On a drone catapult, the operator draws a carriage back along a rail with a 4:1 tackle until a latch catches a ball bearing on its rear axle. This part ends the travel just beyond that point.

Datum: the latched axle's centre, 12 mm above the rail's top face.
- The bearing is steel, 21 mm across and 5 mm wide, on the rail's centreline. It must stop 2 mm behind its latched place.
- The rail is a hollow aluminium tube with a 3 mm wall. Its top is solid from 5 to 67 mm behind the datum, and a key can reach the inside from below.
- Along the centreline, other parts of the carriage pass 17.5 mm above the rail's top.
- Inside the rail, up to 28 mm behind the datum, the latch lies 3.2 mm under the top wall. It is 6 mm thick, on the centreline.
- The tackle can pull about 100 N more than the cords hold.
- Outdoors, about 1,000 contacts a year; 300 parts a year.

The bearing must meet a flat face at its own centre height, or it would try to climb. The block is therefore 14 mm high, 2 mm above the axle's centre, and still 3.5 mm under the parts that pass over it.

Its front face stands 12.5 mm behind the datum: half the bearing plus the 2 mm. It is 22 mm wide and 11 mm long, with 2 mm upright corners.

Two M4 threads, 12 mm apart and 8.5 mm deep, open in the underside. Screws come up from inside the rail, so no head lies in the carriage's way, and two of them keep the block from turning. They need button heads: these are 2.2 mm high and stay 1 mm clear of the latch, where a cap screw's 4 mm head would foul it. The load is small: 100 N at 12 mm height is 1.2 N·m.

A narrow steel ring knocks the same line every time, so I choose stainless 303 over aluminium. The block is milled and tapped from one side.

The part in CadQuery (millimetres):

```python
"""Start stop.

Origin: the middle of the underside, 18 mm behind the datum and 12 mm below it; y points forward, z up.
"""

import cadquery as cq

STOP_THREAD = (4, 8.5)
STOP_L = 11
STOP_W = 22
STOP_H = 14
STOP_SCREW_X = 6
COARSE = {2: 0.4, 3: 0.5, 4: 0.7, 5: 0.8, 6: 1, 8: 1.25}
SIDES = (1, -1)


def tap(body, points, d, depth):
    """A blind thread, with its pilot hole two pitches deeper."""
    return (
        body.pushPoints(points)
        .circle(d / 2)
        .cutBlind(depth)
        .pushPoints(points)
        .circle((d - COARSE[d]) / 2)
        .cutBlind(depth + 2 * COARSE[d])
    )


stop = (
    cq.Workplane("XY")
    .box(STOP_W, STOP_L, STOP_H, centered=(True, True, False))
    .edges("|Z")
    .fillet(2)
)
stop = tap(stop, [(side * STOP_SCREW_X, 0) for side in SIDES], *STOP_THREAD)

result = stop
```
